Front panel of a vacuum oven's chassis, 400 a year. It holds door and deck while the side covers are off. Datum: chamber axis on the panel's front face; y right, z up.

- Chamber flange, 334 x 309, corner radius 29, up to 200 °C: passes through at assembly, then stands 5 in front.
- Chamber pins, 6 diameter, at (15, 166.5) and (-15, -166.5): held sideways, free to grow upward.
- Gasket frame, M3: (0 and ±125, ±166.5), (±179, 0 and ±115).
- Hinges, M6 into a bar behind: y 225, z -151, -107, 129, 173; 80 N each hinge.
- Latch strike, M5: y -222, z -9 and 11.
- Side covers, M4: y ±218, z -185, -45, 37, 207; the right-hand ones screw into the bar.
- Deck underside at z 226, 8 kg shared with two rear posts; M4 at y ±218, 26.5 and 55.5 behind the face. Earth stud M4 at y 218, 79 behind.
- Base flange behind the foot.

Room: 478 wide, z -204 to 225 below the deck; up to the deck itself at y 207 to 229 on either side, as far as 89 behind the face, where the side covers' top flanges are notched.

One sheet has to locate a hot chamber, a door and a deck, so I laser-cut and fold it from 1.5 mm stainless 304. It can stay bare beside the hot gasket, and it spot-welds to the base.

The opening is 337 x 312, which leaves 1.5 mm round the flange. The pins get upright slots 6.3 wide and 10 high: 0.3 mm of play sideways, 2 mm each way for growth.

Two arms, 20 wide and 88 long, fold back from the top edge to carry the deck, so no brackets are needed. With a quarter of the 8 kg on each, 20 N at 41 mm bends an arm to 20 × 41 / 7.5 = 110 MPa, about half of yield. Relief notches beside the arms let the brake fold them cleanly.

Holes for the frame's standoffs, the left cover's screws and the deck's screws take pressed-in fasteners, since 1.5 mm holds too little thread. The hinge screws only pass through to the bar.

CAD program (build123d, mm):

```python
"""Front panel. With the base it makes the chassis: it carries chamber mouth, door and deck while the side panels are off.
The solid's origin is the middle of the sheet's back face, 1.5 behind the brief's datum and 10.5 above it; x points right, y up and z forward.
The constants are places in the oven: x forward from its back, y right, z up from the bench."""

from build123d import *

HEIGHT = 600
SKIN, SHEET, BASE_T = 1, 1.5, 2.5  # sheet gauges; each is bent at an inside radius of its thickness
REAR, FRONT = SKIN, 386  # x of the side panels' edges
FOOT_H, SEAM = 20, 451  # z of the casing's underside, and of the seam under the control housing
CASE_X = (REAR + FRONT) / 2
CASE_Z = (FOOT_H + SEAM) / 2
REAR_LIP = 20
INNER_W = 475  # base and front panel
BASE_Z, DECK_Z = FOOT_H + SKIN + BASE_T, SEAM + SHEET  # their top faces
WALL_FACE = FRONT - SKIN  # of the front panel
WALL_X = WALL_FACE - SHEET  # its back
BEARER_L, BEARER_W, BEARER_RELIEF = 88, 20, 2  # two arms, folded back from the front panel, carry the deck
FRONT_SCREW_Z, SOLE_SCREW_PITCH = (40, 180, 262, 432), 120
HATCH_SCREWS = (130, 186)
FASCIA_X = FRONT - SHEET  # back of the fascia's face
GUSSET_L = 64
GUSSET_Y = 228
BACK_SCREW_Y, LOWER_SCREW_Z, UPPER_SCREW_Z = 230, (52, 240, 428), (470, 581)
DECK_SCREW_X, DECK_SCREW_Y, GUSSET_SCREWS = (25, 180), 218, (9, 38)
LIP_SCREW_Z, BASE_SCREW_Y, DECK_SCREW_PITCH = 12, 80, 200  # in the rear lips of base and deck
CHAMBER_D, CHAMBER_W, CHAMBER_H, CHAMBER_T, CHAMBER_R = 307, 300, 275, 3, 12
CHAMBER_Z, RIM_X = 225, 395  # its axis, and the face of its flange, which leaves a gap of 5 behind it for the gasket's hook
RIM_W = 17
BACK_X = RIM_X - CHAMBER_D
STAY_PIN = 6
STAY_XY, STAY_SLOT = (15, 166.5), (10, STAY_PIN + 0.3)  # from the chamber's axis; upright slots let the hot chamber grow
GASKET_WEB = 2.5
BEAD_H = 3.6
BEAD_SQUEEZE = 0.1
SKIRT_T = 2.5
FRAME_SPAN = (21, 37)
FRAME_PITCH = (125, 115)
MAT_L = 284
MAT_X = BACK_X - CHAMBER_T + MAT_L / 2  # x of the middle of the hatch under the base
DOOR_X1 = 442
DOOR_Z = 236
DOOR_W = 420
DOOR_Y = DOOR_W / 2
PANE_T = 6
PANE_GAP = 2
PANE_PITCH = (220, 206)
PANE_DISC_T = 1.25
GLASS_H = 338
GLASS_X = RIM_X + GASKET_WEB + BEAD_H - BEAD_SQUEEZE
HOLDER_PITCH = 100
EDGING_GAP = 3
ROD_Z = 184
HINGE_X, HINGE_Y, HINGE_PITCH = 410, 225, 280
HINGE_FOOT_T = 8
HINGE_FOOT_PITCH = 44
PIVOT_Z = 222
LATCH_SPRING_Z = 12
STRIKE_SCREWS = (-6, 14)
STRIP_XY = (100, -160)
RELAY_XY = (195, -145)
RELAY_PITCH = 47.6
RELAY_BASE = 3
SAFETY_XY = (150, -55)
SAFETY_FLANGE = (68.5, 20, 2)
SAFETY_PITCH = 60
SINK_T = 2
SUPPLY_XY = (273, -150)
SUPPLY_PLATE_PITCH = 66
EARTH_XY = [(75, -95), (100, -30), (350, -153), (350, -192), (50, -210)]  # for cord, chamber, supply, fascia and cover
CASING_EARTH_X, FASCIA_EARTH, COVER_EARTH_Z = 306, (350, 545), 555
WIRE_RAIL_X = 21
WIRE_RAIL_Y = 85
WIRE_RAIL_FOOT = 22
CLEAR = {3: 3.4, 4: 4.5, 5: 5.5, 6: 6.6, 8: 9}  # clearance holes
CLINCH = {3: (4.2, 6.3, 1.5), 4: (5.4, 7.9, 2), 5: (6.4, 8.7, 2), 6: (8.7, 11, 4)}  # clinch nuts: hole, body, height
WASHER_T = 0.8
ON = (Align.CENTER, Align.CENTER, Align.MIN)
FORE, AFT, LEFT, RIGHT, UP, DOWN = (1, 0, 0), (-1, 0, 0), (0, -1, 0), (0, 1, 0), (0, 0, 1), (0, 0, -1)


def facing(way, x, y, z):
    """A frame at x, y, z whose z axis points that way; on an upright face its y axis points up."""
    across = {FORE: RIGHT, AFT: LEFT, LEFT: FORE, RIGHT: AFT, UP: FORE, DOWN: FORE}[way]
    return Plane((x, y, z), x_dir=across, z_dir=way).location


def behind(seats, stack):
    """The far side of what the screws on these seats clamp."""
    return [seat * Pos(0, 0, -stack) * Rot(180, 0, 0) for seat in seats]


BOTH = (-1, 1)
WALL_AT = facing(FORE, WALL_X, 0, CASE_Z)
HATCH_AT = facing(UP, MAT_X, 0, BASE_Z - BASE_T - SHEET)
FRAME_AT = facing(FORE, WALL_FACE + SKIRT_T, 0, CHAMBER_Z)
FRAME_HOLES = [hole for s in BOTH for i in (-1, 0, 1) for hole in ((i * FRAME_PITCH[0], s * (CHAMBER_H + sum(FRAME_SPAN)) / 2), (s * (CHAMBER_W + sum(FRAME_SPAN)) / 2, i * FRAME_PITCH[1]))]
FRAME_POST_AT = [FRAME_AT * Pos(*hole, -SKIRT_T - SHEET) for hole in FRAME_HOLES]
STAY_HOLES = [(s * STAY_XY[0], s * STAY_XY[1]) for s in BOTH]
GLASS_AT = facing(FORE, GLASS_X, 0, CHAMBER_Z)
HOLDER_AT = [GLASS_AT * Rot(0, 0, turn) * Pos(0, GLASS_H / 2) for turn in (0, 180)]
PANE_AT = facing(FORE, DOOR_X1 + PANE_GAP, 0, CHAMBER_Z)
PANE_BUSH_AT = [PANE_AT * Pos(i * PANE_PITCH[0] / 2, s * PANE_PITCH[1] / 2) for s in BOTH for i in BOTH]
HINGE_AT = [Pos(HINGE_X, HINGE_Y, DOOR_Z + s * HINGE_PITCH / 2) for s in BOTH]
STRIKE_Y = -DOOR_Y - LATCH_SPRING_Z
STRIP_AT, SUPPLY_PLATE_AT, SINK_AT, SAFETY_AT = (Pos(*xy, DECK_Z) for xy in (STRIP_XY, SUPPLY_XY, RELAY_XY, SAFETY_XY))
SUPPLY_AT = SUPPLY_PLATE_AT * Pos(0, 0, SHEET)
RELAY_AT = SINK_AT * Pos(0, 0, SINK_T) * Rot(0, 0, 90)
EARTH_ON = {"Deck-1": [Pos(*xy, SEAM) for xy in EARTH_XY], "Front panel-1": [Pos(CASING_EARTH_X, DECK_SCREW_Y, SEAM - SHEET)],
            "Fascia gusset-1": [facing(RIGHT, FASCIA_EARTH[0], -GUSSET_Y, FASCIA_EARTH[1])], "Control cover-1": [facing(FORE, REAR, -BACK_SCREW_Y, COVER_EARTH_Z)]}
SIDE_BACK_SEATS = [[facing(AFT, 0, s * BACK_SCREW_Y, z) for z in LOWER_SCREW_Z] for s in BOTH]
SIDE_DECK_SEATS = [[facing(UP, x, s * DECK_SCREW_Y, DECK_Z) for x in DECK_SCREW_X] for s in BOTH]
SIDE_FRONT_SEATS = [[facing(FORE, FRONT, s * DECK_SCREW_Y, z) for z in FRONT_SCREW_Z] for s in BOTH]
SIDE_SOLE_SEATS = [[facing(DOWN, CASE_X + i * SOLE_SCREW_PITCH, s * DECK_SCREW_Y, FOOT_H) for i in (-1, 0, 1)] for s in BOTH]
SOLE_SEATS = SIDE_SOLE_SEATS[0] + SIDE_SOLE_SEATS[1]
HATCH_SEATS = [HATCH_AT * facing(DOWN, i * HATCH_SCREWS[0], s * HATCH_SCREWS[1], 0) for s in BOTH for i in (-1, 0, 1)]
BASE_BACK_SEATS = [facing(AFT, 0, s * BASE_SCREW_Y, BASE_Z + LIP_SCREW_Z) for s in BOTH]
DECK_BACK_SEATS = [facing(AFT, 0, i * DECK_SCREW_PITCH, SEAM + LIP_SCREW_Z) for i in (-1, 0, 1)]
COVER_BACK_SEATS = [*(facing(AFT, 0, s * BACK_SCREW_Y, z) for s in BOTH for z in UPPER_SCREW_Z), facing(AFT, 0, 0, HEIGHT - REAR_LIP / 2)]
GUSSET_SEATS = [facing(UP, FASCIA_X - GUSSET_L + x, s * DECK_SCREW_Y, DECK_Z + SHEET) for s in BOTH for x in GUSSET_SCREWS]
COVER_TOP_SEATS = [facing(UP, FASCIA_X - GUSSET_L + sum(GUSSET_SCREWS) / 2, s * DECK_SCREW_Y, HEIGHT) for s in BOTH]
HOLDER_SEATS = [holder * facing(DOWN, i * HOLDER_PITCH, ROD_Z - GLASS_H / 2, -EDGING_GAP - SHEET) for holder in HOLDER_AT for i in (-1, 0, 1)]
PANE_SEATS = [bush * Pos(0, 0, PANE_T + WASHER_T + PANE_DISC_T) for bush in PANE_BUSH_AT]
RELAY_SEATS = [RELAY_AT * Pos(s * RELAY_PITCH / 2, 0, RELAY_BASE) for s in BOTH]
SAFETY_SEATS = [SAFETY_AT * Pos(s * SAFETY_PITCH / 2, 0, SAFETY_FLANGE[2]) for s in BOTH]
SUPPLY_PLATE_SEATS = [SUPPLY_AT * Pos(0, s * SUPPLY_PLATE_PITCH / 2) for s in BOTH]
RAIL_FOOT_SEATS, RAIL_HEAD_SEATS = ([facing(way, WIRE_RAIL_X + WIRE_RAIL_FOOT / 2, s * WIRE_RAIL_Y, z) for s in BOTH] for way, z in ((DOWN, BASE_Z - BASE_T), (UP, DECK_Z)))
HINGE_SEATS = [hinge * facing(FORE, WALL_FACE + HINGE_FOOT_T - HINGE_X, 0, s * HINGE_FOOT_PITCH / 2) for hinge in HINGE_AT for s in BOTH]
STRIKE_SEATS = [facing(AFT, WALL_X, STRIKE_Y, PIVOT_Z + z) for z in STRIKE_SCREWS]
NUTS_M4 = {("Left side panel-1", FORE): behind(SIDE_BACK_SEATS[0], 2 * SKIN),
           ("Left side panel-1", DOWN): behind(SIDE_DECK_SEATS[0], SHEET + SKIN),
           ("Right side panel-1", FORE): behind(SIDE_BACK_SEATS[1], 2 * SKIN),
           ("Right side panel-1", DOWN): behind(SIDE_DECK_SEATS[1], SHEET + SKIN),
           ("Front panel-1", DOWN): behind(GUSSET_SEATS, 3 * SHEET), ("Front panel-1", AFT): behind(SIDE_FRONT_SEATS[0], SKIN + SHEET),
           ("Base-1", FORE): behind(BASE_BACK_SEATS, SKIN + BASE_T), ("Base-1", UP): behind(SOLE_SEATS, SKIN + BASE_T) + behind(HATCH_SEATS, SHEET + BASE_T),
           ("Deck-1", FORE): behind(DECK_BACK_SEATS, SKIN + SHEET),
           ("Deck-1", DOWN): behind(RELAY_SEATS, RELAY_BASE + SINK_T + SHEET) + behind(SUPPLY_PLATE_SEATS, 2 * SHEET) + behind(SAFETY_SEATS, SAFETY_FLANGE[2] + SHEET),
           ("Control cover-1", FORE): behind(COVER_BACK_SEATS, 2 * SKIN),
           ("Fascia gusset-1", DOWN): behind(COVER_TOP_SEATS[:1], SKIN + SHEET), ("Fascia gusset-2", DOWN): behind(COVER_TOP_SEATS[1:], SKIN + SHEET),
           ("Door tray-1", AFT): behind(PANE_SEATS, PANE_DISC_T + WASHER_T + PANE_T + PANE_GAP + SHEET),
           ("Glass holder-1", FORE): behind(HOLDER_SEATS[:3], 2 * SHEET), ("Glass holder-2", FORE): behind(HOLDER_SEATS[3:], 2 * SHEET),
           **{(f"Wire rail-{k + 1}", UP): behind([seat], BASE_T + SHEET) for k, seat in enumerate(RAIL_FOOT_SEATS)},
           **{(f"Wire rail-{k + 1}", DOWN): behind([seat], 2 * SHEET) for k, seat in enumerate(RAIL_HEAD_SEATS)}}


def own(frame, places):
    """Places in the product, as the piece that stands at frame has them."""
    return [frame.inverse() * place for place in places]


def nearest(sketch, *points):
    """The corners of a sketch that lie at these points."""
    return [sketch.vertices().sort_by_distance((x, y, 0))[0] for x, y in points]


def folded(points, t, r=0):
    """The section of a sheet with square bends: the points follow one face, and the metal lies to their left."""
    r = r or t
    path = [Vector(p) for p in points]
    lefts = [Vector(UP).cross((b - a).normalized()) for a, b in zip(path, path[1:])]
    other = [p + n * t for p, n in zip(path, [lefts[0], *(a + b for a, b in zip(lefts, lefts[1:])), lefts[-1]])]
    with BuildSketch() as section:
        Polygon(*[(p.X, p.Y) for p in path + other[::-1]], align=None)
        for k in range(1, len(path) - 1):
            outer, inner = (path[k], other[k]) if lefts[k - 1].cross(lefts[k]).Z > 0 else (other[k], path[k])
            fillet(nearest(section, (inner.X, inner.Y)), r)
            fillet(nearest(section, (outer.X, outer.Y)), r + t)
    return section.sketch


def flange(span, high, t, wide=0, lip=0):
    """A flange folded up along the y axis, its outer face on x = 0; above the bend it may be wider, or turn in as a lip."""
    with BuildPart() as fold:
        with BuildSketch(Plane.XZ):
            add(folded([(-3 * t, 0), (0, 0), (0, high)] + ([(-lip, high)] if lip else []), t))
        extrude(amount=span / 2, both=True)
        if wide:
            with Locations((-t / 2, 0, 2 * t)):
                Box(t, wide, high - 2 * t, align=ON)
    return fold.part


def mouth_band(outer, inner=None):
    """The chamber's opening grown by outer, less the same grown by inner."""
    with BuildSketch() as band:
        RectangleRounded(CHAMBER_W + 2 * outer, CHAMBER_H + 2 * outer, CHAMBER_R + outer)
        if inner is not None:
            RectangleRounded(CHAMBER_W + 2 * inner, CHAMBER_H + 2 * inner, CHAMBER_R + inner, mode=Mode.SUBTRACT)
    return band.sketch


bearers = [(s * DECK_SCREW_Y, SEAM - CASE_Z) for s in BOTH]
with BuildPart() as panel:
    with BuildSketch():
        Rectangle(INNER_W, SEAM - FOOT_H - 3 * SKIN)
        with Locations((0, CHAMBER_Z - CASE_Z)):
            add(mouth_band(RIM_W + 1.5), mode=Mode.SUBTRACT)  # the hot flange passes without touching
            with Locations(STAY_HOLES):
                SlotOverall(*STAY_SLOT, rotation=90, mode=Mode.SUBTRACT)
        with Locations(bearers):
            Rectangle(BEARER_W + 2 * BEARER_RELIEF, 4 * SHEET + BEARER_RELIEF, mode=Mode.SUBTRACT)
    extrude(amount=SHEET)
    with Locations([Plane((*bearer, SHEET), x_dir=RIGHT, z_dir=DOWN) for bearer in bearers]):
        add(flange(BEARER_W, BEARER_L, SHEET))
    for seats, d in ((HINGE_SEATS, CLEAR[6]), (STRIKE_SEATS, CLEAR[5]), (SIDE_FRONT_SEATS[0], CLINCH[4][0]), (SIDE_FRONT_SEATS[1], CLEAR[4]), (FRAME_POST_AT, CLINCH[3][0])):
        with Locations(own(WALL_AT, seats)):
            Hole(d / 2)
    for seats, d in ((NUTS_M4["Front panel-1", DOWN], CLINCH[4][0]), (EARTH_ON["Front panel-1"], 4)):
        with Locations(own(WALL_AT, seats)):
            Cylinder(d / 2, 4, mode=Mode.SUBTRACT)

result = panel.part
```
